- Lower floor of a small drone's body. It ties together the rear arms, front spars, legs and payload mount.
- Datum: body centre, x sideways, y aft.
- M3 screws: rear arm blocks (±47, 49.5 and 70); spars (±41, -69, -45, -21); leg brackets (±34, -7 and 11); spacers (±14.5, -96.5) and (±44, 31.25).
- Leg brackets pass the deck outside x = ±40.5, from y = -14 to 17. Their feet stand on it, and the 2.5 mm radius under each foot starts at x = ±39.5.
- Lock guards, 12.2 across, pass at (±47.5, 59.5).
- Payload mount centred on (0, -55): foam frames 72 x 68 with a 40 x 46 opening sit on both faces; four 6 mm posts at (±30, ±27) from its centre move with the payload.
- M2.5 screws: radio (±12, 71 and 95); height sensor (±14, 55), with its lead between them.
- Loads: 10.2 N m from each rear block, whose other end is held 31.9 mm higher; 30 N from the payload.
- Room: x ±55, y -104 to 130. Forward of y = -14 the deck lies inside a tub, ±49.9 wide there and narrowing to the nose from y = -71.
- Outdoors, -20 to 50 °C. 200 a year.

The blocks' moments reach this deck mostly in its own plane: 10.2 N m / 31.9 mm = 320 N at each rear block. A flat sheet suits that. Shared by two M3 screws in 1.9 mm sheet, it presses each hole with 160 / (3 x 1.9) = 28 MPa, which is low for 6061-T6.

Every feature is a through cut, so the laser makes the outline and all holes in one pass, with no tool to pay for at 200 a year. The sheet is then deburred and anodised black.

The sides are notched to x = 39.4 for the leg brackets, with 1.7 mm radii in the inner corners. Notches to x = 40.2 would clear the brackets' sides, but the radius under each bracket's foot starts at x = 39.5: the deck's top edge would run 0.1 mm into it, and the foot couldn't sit flat. The lock guards get slots 12.6 wide, open to the edge, since a round hole there would leave no metal outside it. The payload's posts pass 9 mm holes, which leaves 1.5 mm all round for the foam to work. The 40 x 46 mm window matches the foam frames, so they are backed over their whole width.

The model, in CadQuery:

```python
"""Belly deck."""

import math
import cadquery as cq

CLEAR = {2: 2.4, 2.5: 2.9, 3: 3.4}
DECK_T = 1.9
NOSE_Y = -107
TAIL_Y = 128
COVER_HALF = 35  # nose and tail covers, between their flanges
COVER_WALL, FLANGE_T = 2, 2.5
TAIL_R = 8
SPAR_X = 41
SPAR_SCREWS = (-69, -45, -21)
ROOT_X, ROOT_Y = 47.5, 80  # middle of the face that an open arm butts on
SWEEP = 35  # of each arm, from the x axis
BUTT_W = 22
BLOCK_TOP = 11.5
BLOCK_SIDE, BLOCK_FRONT = BUTT_W / 2 * math.sin(math.radians(SWEEP)), -BUTT_W / 2 * math.cos(math.radians(SWEEP))
BLOCK_END = 34.5
BLOCK_SCREWS = [(-0.5, 10), (-0.5, 30.5)]
ROOT_R = 1.7
LOCK = (0, 20.5)
GUARD_D = 12.2
CATCH_Y = 5.5
BRACKET_FRONT, BRACKET_BACK = -14, CATCH_Y + BLOCK_TOP
BRACKET_IN = 40.5
BRACKET_SCREWS_Y = (-7, 11)
BRACKET_FOOT_X = 34
BODY_HALF, FRONT_Y, END_Y = ROOT_X + BLOCK_SIDE, -ROOT_Y + BLOCK_FRONT, -ROOT_Y + BLOCK_END
FLANGE_X = ROOT_X - BLOCK_SIDE
TUB_TAPER = 0.955
TUB_END = BRACKET_FRONT - 0.3
VENT_FROM = BRACKET_BACK + 0.25
VENT_TO = -END_Y - 0.25
POSTS = [(s * x, y) for x, y in ((14.5, -96.5), (44, (VENT_FROM + VENT_TO) / 2)) for s in (1, -1)]  # standoffs of the bay
PAYLOAD_Y = -55
PAD_WINDOW = (40, 46)
HANGER_HOLE = 9
HANGERS = [(sx * 30, sy * 27) for sx in (1, -1) for sy in (1, -1)]
RADIO_Y = 83
RADIO_SCREWS = [(sx * 12, sy * 12) for sx in (1, -1) for sy in (1, -1)]
RANGER_Y = 55
RANGER_PITCH = 28


def polar(r, angle, centre=(0, 0)):
    return centre[0] + r * math.cos(math.radians(angle)), centre[1] + r * math.sin(math.radians(angle))


def both_sides(half):
    """A plan's corners from those of its left side, given nose first."""
    return [*half, *[(-x, y) for x, y in reversed(half) if x]]


def at_corners(body, *points):
    """The deck's upright edges nearest to the points."""
    upright = body.edges("|Z")
    return body.newObject(
        [upright.edges(cq.selectors.NearestToPointSelector((*p, DECK_T / 2))).val() for p in points]
    )


def bolt_circle(pcd, count, start=0):
    return [polar(pcd / 2, start + 360 * k / count) for k in range(count)]


def block_points(points, rear):
    """Where points of the two front or rear root blocks lie on a deck."""
    return [(s * (ROOT_X + x), (ROOT_Y - y) * (1 if rear else -1)) for x, y in points for s in (1, -1)]


def bracket_points(x):
    return [(s * x, y) for y in BRACKET_SCREWS_Y for s in (1, -1)]


def shifted(points, y):
    return [(px, py + y) for px, py in points]


NOSE_SAG = FRONT_Y - FLANGE_T - NOSE_Y
NOSE_R = (COVER_HALF**2 + NOSE_SAG**2) / (2 * NOSE_SAG)


def nose_bulge(inset):
    """The disc that rounds the nose; its rear lies within the deck."""
    return cq.Workplane("XY").pushPoints([(0, NOSE_Y + NOSE_R)]).circle(NOSE_R - inset).extrude(DECK_T)


SHOULDER = [(FLANGE_X, FRONT_Y), (BODY_HALF, -ROOT_Y - BLOCK_FRONT)]
HIP = [(BODY_HALF, ROOT_Y + BLOCK_FRONT), (FLANGE_X, -FRONT_Y), (COVER_HALF, -FRONT_Y), (COVER_HALF, TAIL_Y)]


def rounded_tail(body):
    body = at_corners(body, (COVER_HALF, TAIL_Y), (-COVER_HALF, TAIL_Y)).fillet(TAIL_R)
    return at_corners(body, (COVER_HALF, -FRONT_Y), (-COVER_HALF, -FRONT_Y)).fillet(ROOT_R)


def guard_notches(rear):
    """Room for the two button guards, open to the deck's edge."""
    return (
        cq.Workplane("XY")
        .pushPoints([(x + math.copysign(GUARD_D / 2, x), y) for x, y in block_points([LOCK], rear)])
        .slot2D(2 * GUARD_D + 0.4, GUARD_D + 0.4)
        .extrude(DECK_T)
    )


SPAR_HOLES = [(s * SPAR_X, y) for y in SPAR_SCREWS for s in (1, -1)]
BELLY_DECK_HOLES = block_points(BLOCK_SCREWS, True) + bracket_points(BRACKET_FOOT_X) + POSTS + SPAR_HOLES
BELLY_SMALL_HOLES = shifted(RADIO_SCREWS, RADIO_Y) + shifted(bolt_circle(RANGER_PITCH, 2), RANGER_Y)

half = BODY_HALF * TUB_TAPER - COVER_WALL
notch = [(BRACKET_IN - 1.1, TUB_END - 2), (BRACKET_IN - 1.1, VENT_FROM + 2), (BODY_HALF, VENT_FROM + 2)]  # clears the radius under each bracket's foot
corners = both_sides([(FLANGE_X - 5.2, FRONT_Y + 0.5), (half, SHOULDER[1][1]), (half, TUB_END - 2), *notch, *HIP])

deck = cq.Workplane("XY").polyline(corners).close().extrude(DECK_T)
deck = rounded_tail(deck)
deck = at_corners(deck, *[(s * x, y) for x, y in notch[:2] for s in (1, -1)]).fillet(ROOT_R)

pad_window = (
    cq.Workplane("XY")
    .box(*PAD_WINDOW, DECK_T, centered=(True, True, False))
    .edges("|Z")
    .fillet(6)
    .translate((0, PAYLOAD_Y, 0))
)

result = (
    deck.union(nose_bulge(COVER_WALL + 1.5).translate((0, 0.5, 0)))
    .cut(guard_notches(True))
    .cut(pad_window)
    .pushPoints(shifted(HANGERS, PAYLOAD_Y))
    .circle(HANGER_HOLE / 2)
    .cutBlind(DECK_T)
    .pushPoints([(0, RANGER_Y)])
    .circle(6)  # height sensor's lead
    .cutBlind(DECK_T)
    .pushPoints(BELLY_DECK_HOLES)
    .circle(CLEAR[3] / 2)
    .cutBlind(DECK_T)
    .pushPoints(BELLY_SMALL_HOLES)
    .circle(CLEAR[2.5] / 2)
    .cutBlind(DECK_T)
)
```
